A lead screw inside a tower lifts a slide on the tower's front. This bracket joins nut and slide. Datum: the screw's axis; x right, y rearward, z from the bracket's middle height.

- Nut: 10.2 mm barrel, flange below with two M3 threads at x = ±8. Screw and slide rail may be 0.4 mm out of line.
- Slide: its rear face is at y = -75, with a pocket 12.05 mm wide and 2 mm deep at x = -14. Two M4 screws come through it at z = ±9.
- Between them the bracket passes slots 16 mm wide, centred on x = -14, with rubber stops that meet it at both ends of a 60 mm stroke. The stops stand 72.5 mm apart.
- A balance roller's M3 pin screws into the left side at y = -51.5.
- A 2 mm flag pin stands on top at x = -11.5, y = -42.5.
- Thrust: 18 N steady, 120 N peak.

100 a year.

The stops and the stroke fix the height: 72.5 - 60 = 12.5 mm. The arm is 12 mm wide, which leaves 2 mm on each side in the slots.

At the 120 N peak the bending moment where the arm meets its end block is 120 × 65 = 7.8 N m. The section modulus is 12 × 12.5² / 6 = 312 mm³, so the stress is 25 MPa. More useful is the stiffness: under the steady 18 N the arm bends about 0.01 mm.

The front end grows to 27 mm high for the two M4 threads, and fits the slide's pocket with 0.05 mm of play. At the nut, the bore is 11 mm and the screw holes are 3.8 mm. The nut can shift 0.4 mm any way and find its own place before it is tightened.

I mill it from 6061 plate in two set-ups, with a 5.5 mm radius in the inside corner, and drill the edge holes in a jig.

The part in CadQuery (millimetres):

```python
"""Z bracket. The origin here lies 30 mm in front of the screw's axis and 139.25 mm below the bracket's middle height."""

import cadquery as cq

PITCH = {2: 0.4, 2.5: 0.45, 3: 0.5, 4: 0.7, 5: 0.8}
NUT_BARREL = 10.2
NUT_HOLES = 16
FLAG_D = 2
Z_SCREW_Y = 30
BRACKET_X, BRACKET_W, BRACKET_Z, BRACKET_HEAD, Z_FLAG = -14, 12, (133, 145.5), (13, 18, 40), (-11.5, -12.5)
BRACKET_END_Y, BRACKET_END_H, BRACKET_SCREWS, NUT_FLOAT = (-47, -35), 27, 18, 0.8  # the bracket's end lies in a pocket of the slide
ROLLER_Y = -21.5
ROLLER_Z = sum(BRACKET_Z) / 2


def span(size, middle=0):
    return middle - size / 2, middle + size / 2


BRACKET_END_SCREWS = [(BRACKET_X, z) for z in span(BRACKET_SCREWS, ROLLER_Z)]

left, right = span(BRACKET_W, BRACKET_X)
side, front, rear = BRACKET_HEAD
end_depth = BRACKET_END_Y[1] - BRACKET_END_Y[0]

end = cq.Workplane("XY", origin=(BRACKET_X, sum(BRACKET_END_Y) / 2, ROLLER_Z)).box(BRACKET_W, end_depth, BRACKET_END_H)

top = cq.Workplane("XY", origin=(0, 0, BRACKET_Z[1]))
end_face = cq.Workplane("XZ", origin=(0, BRACKET_END_Y[0], 0))
left_face = cq.Workplane("ZY", origin=(left, 0, 0))

bracket = (
    cq.Workplane("XY", origin=(0, 0, BRACKET_Z[0]))
    .polyline([(left, BRACKET_END_Y[0]), (right, BRACKET_END_Y[0]), (right, front), (side, front), (side, rear), (left, rear)])
    .close()
    .extrude(BRACKET_Z[1] - BRACKET_Z[0])
    .edges(cq.selectors.NearestToPointSelector((right, front, ROLLER_Z)))
    .fillet(5.5)
    .union(end)
)

# Bore for the lead nut's barrel, and its two screws; with play the nut finds its own place on the screw.
bracket = (
    bracket.copyWorkplane(top)
    .pushPoints([(0, Z_SCREW_Y)])
    .hole(NUT_BARREL + NUT_FLOAT)
    .copyWorkplane(top)
    .pushPoints([(x, Z_SCREW_Y) for x in span(NUT_HOLES)])
    .hole(3 + NUT_FLOAT)
)

bracket = bracket.copyWorkplane(end_face).pushPoints(BRACKET_END_SCREWS).hole(4, end_depth)

# A blind thread, drilled two pitches deeper.
bracket = (
    bracket.copyWorkplane(left_face)
    .pushPoints([(ROLLER_Z, ROLLER_Y)])
    .hole(3, 8.5)
    .copyWorkplane(left_face)
    .pushPoints([(ROLLER_Z, ROLLER_Y)])
    .hole(3 - PITCH[3], 8.5 + 2 * PITCH[3])
)

bracket = bracket.copyWorkplane(top).pushPoints([Z_FLAG]).hole(FLAG_D, 7)

result = bracket
```
